We need the lower housing for a model car's steering servo. It encloses the motor and electronics and takes the heads of the case screws. Datum is the centre of the underside, z up.

At z 14.2 it meets an upper case of 33 x 15 mm. A deck of 30.94 x 12.94 mm drops into it, with its underside at z 11.7, and must end up clamped at the corners. Its gate leaves a small stub in the middle of its +x end, just below z 14.2. The screws are 1.6 x 20 mm with heads 2.8 mm across and 0.8 mm high, at (±14.9, ±5.9); their tips must reach z 20.85.

The circuit board's underside is at z 1.7, and its corners come to (±13, ±6.15), close to the screws. Solder pins hang to z 1.15, and the motor's rear end to z 1.1.

A flat rubber strain relief, 5.2 x 2.5 mm and centred at z 3.15, leaves through the -x end; its flanges are 1.05 mm apart. It has to go in from above. A tongue on the deck then fills the opening over it, down to z 4.28. Dry use; 5,000 a year.

A deep cup with open access from above is a straightforward moulding, here in glass-filled PBT. The motor's end and the flange gap both set the floor and walls at 1 mm.

The rim stops at z 14.16. That 0.04 mm gap means the screws squeeze the deck's corners onto the bosses, which end at z 11.7, before the seam closes.

Head recesses 0.85 mm deep would leave almost nothing of a 1 mm floor. Each corner therefore has a foot up to z 1.5, which keeps 0.65 mm over the recess and stays 0.2 mm under the board. The screw holes are long, so pins from both mould halves meet midway, and each hole widens from 1.7 mm towards its ends.

The strain relief slides down a slot that narrows from 5.4 mm at the rim to 5.2 mm. The slot's floor is at z 2.03, slightly above the sleeve's free underside, so the deck's tongue squeezes the rubber from 2.5 to 2.25 mm. The gate sits in a shallow dimple underneath, where its scar stays off the surface.

CAD program (CadQuery, mm):

```python
"""Bottom cover. Deep cup from the base to the seam, with open corner recesses for the screw heads; origin under its middle."""

import math
import cadquery as cq

CASE_L = 33
CASE_W = 15
CORNER_R = 1.2
WALL = 1
DRAFT = 0.6
MAIN_SEAM = 14.2
COVER_H = MAIN_SEAM - 0.04  # a hair short, so that the screws clamp the deck's corners before the seam shuts
EDGE_R, BASE_R = 0.25, 0.5
GATE_AT, GATE_D, GATE_DEPTH = (10.9, 0), 1.5, 0.1
RIB_T = 0.8
SCREW_CLEAR = 1.7
SCREW_GRID = (29.8, 11.8)
HEAD_RECESS_D = 3.1
HEAD_RECESS_H = 0.85
CORNER_BOSS_R = 1.55
DECK_UNDER = 11.7
SCREW_WAIST = (HEAD_RECESS_H + DECK_UNDER) / 2  # the screw holes under the deck are drafted both ways from here
PASSING = 0.2
BREAK = 0.1  # half the radius of the fillet round the inside of the floor
BOARD_Z, BOARD_T = 1.7, 0.8
BOARD_TOP = BOARD_Z + BOARD_T
LEAD_D = 1.3
LEAD_Z = BOARD_TOP + LEAD_D / 2
SLEEVE_W = 5.2
NOTCH_H = 2.25  # the deck's tongue squeezes the sleeve onto the wires
SLOPE = math.tan(math.radians(DRAFT))
SLOT_W = SLEEVE_W + 2 * SLOPE * (MAIN_SEAM - LEAD_Z)  # at the seam


def down_from(z):
    """A workplane at height z that faces down."""
    return cq.Workplane(cq.Plane(origin=(0, 0, z), xDir=(1, 0, 0), normal=(0, 0, -1)))


def room_outline(z, inset, boss_r):
    """The inside of the case at height z, between its four screw bosses."""
    return (
        cq.Sketch()
        .rect(CASE_L - 2 * inset, CASE_W - 2 * inset)
        .rarray(SCREW_GRID[0] + 2 * boss_r, SCREW_GRID[1] + 2 * boss_r, 2, 2)
        .rect(4 * boss_r, 4 * boss_r, mode="s")
        .reset()
        .vertices("not (>X or <X or >Y or <Y)")
        .fillet(boss_r)
        .reset()
        .vertices(">X or <X or >Y or <Y")
        .fillet(EDGE_R)
        .reset()
        .moved(cq.Location(cq.Vector(0, 0, z)))
    )


def corner_blocks(height, wall=0):
    """The four screw head recesses, open to the corners, with a wall round them if wanted."""
    size = 2 * (HEAD_RECESS_D + wall)
    return (
        cq.Workplane("XY")
        .rarray(SCREW_GRID[0] + HEAD_RECESS_D, SCREW_GRID[1] + HEAD_RECESS_D, 2, 2)
        .rect(size, size)
        .extrude(height)
        .edges("|Z")
        .fillet(HEAD_RECESS_D / 2 + wall)
    )


# The room narrows from the seam to the floor
lean = (MAIN_SEAM - WALL) * SLOPE
room = (
    cq.Workplane("XY")
    .placeSketch(
        room_outline(MAIN_SEAM, WALL, CORNER_BOSS_R),
        room_outline(WALL, WALL + lean, CORNER_BOSS_R + lean),
    )
    .loft(ruled=True)
    .faces("<Z")
    .edges()
    .fillet(2 * BREAK)
)
# Each corner boss has a foot that keeps the wall whole over the screw head's recess, and ends clear of the board
room = room.cut(corner_blocks(BOARD_Z - PASSING, RIB_T))
# The bosses stop under the deck
room = room.union(
    down_from(MAIN_SEAM)
    .rect(CASE_L - 2 * WALL, CASE_W - 2 * WALL)
    .extrude(MAIN_SEAM - DECK_UNDER, taper=DRAFT)
)

cover = (
    down_from(COVER_H)
    .placeSketch(cq.Sketch().rect(CASE_L, CASE_W).vertices().fillet(CORNER_R).reset())
    .extrude(COVER_H, taper=DRAFT)
    .edges("<Z")
    .fillet(BASE_R)
    .cut(room)
    .cut(corner_blocks(HEAD_RECESS_H))
)

screw_hole = (
    cq.Workplane("XZ")
    .polyline([
        (0, 0),
        (SCREW_CLEAR / 2 + SLOPE * SCREW_WAIST, 0),
        (SCREW_CLEAR / 2, SCREW_WAIST),
        (SCREW_CLEAR / 2 + SLOPE * (MAIN_SEAM - SCREW_WAIST), MAIN_SEAM),
        (0, MAIN_SEAM),
    ])
    .close()
    .revolve(360, (0, 0, 0), (0, 1, 0))
)
for i in (-1, 1):
    for j in (-1, 1):
        cover = cover.cut(screw_hole.translate((i * SCREW_GRID[0] / 2, j * SCREW_GRID[1] / 2, 0)))

cover = cover.cut(cq.Workplane("XY").center(*GATE_AT).circle(GATE_D / 2).extrude(GATE_DEPTH))
# Relief for the stub of the deck's gate
cover = cover.cut(
    cq.Workplane("XY")
    .box(3 * GATE_DEPTH, 2 * GATE_D, WALL, centered=(True, True, False))
    .translate((CASE_L / 2 - WALL, 0, MAIN_SEAM - WALL))
)
# Slot in the end wall, down which the strain relief slides
floor = LEAD_Z - NOTCH_H / 2
slot = (
    cq.Workplane("YZ", origin=(-CASE_L / 2, 0, 0))
    .polyline([(-SLEEVE_W / 2, floor), (SLEEVE_W / 2, floor), (SLOT_W / 2, MAIN_SEAM), (-SLOT_W / 2, MAIN_SEAM)])
    .close()
    .extrude(2 * WALL)
    .edges("|X and <Z")
    .fillet(BASE_R)
)
cover = cover.cut(slot)

result = cover
```
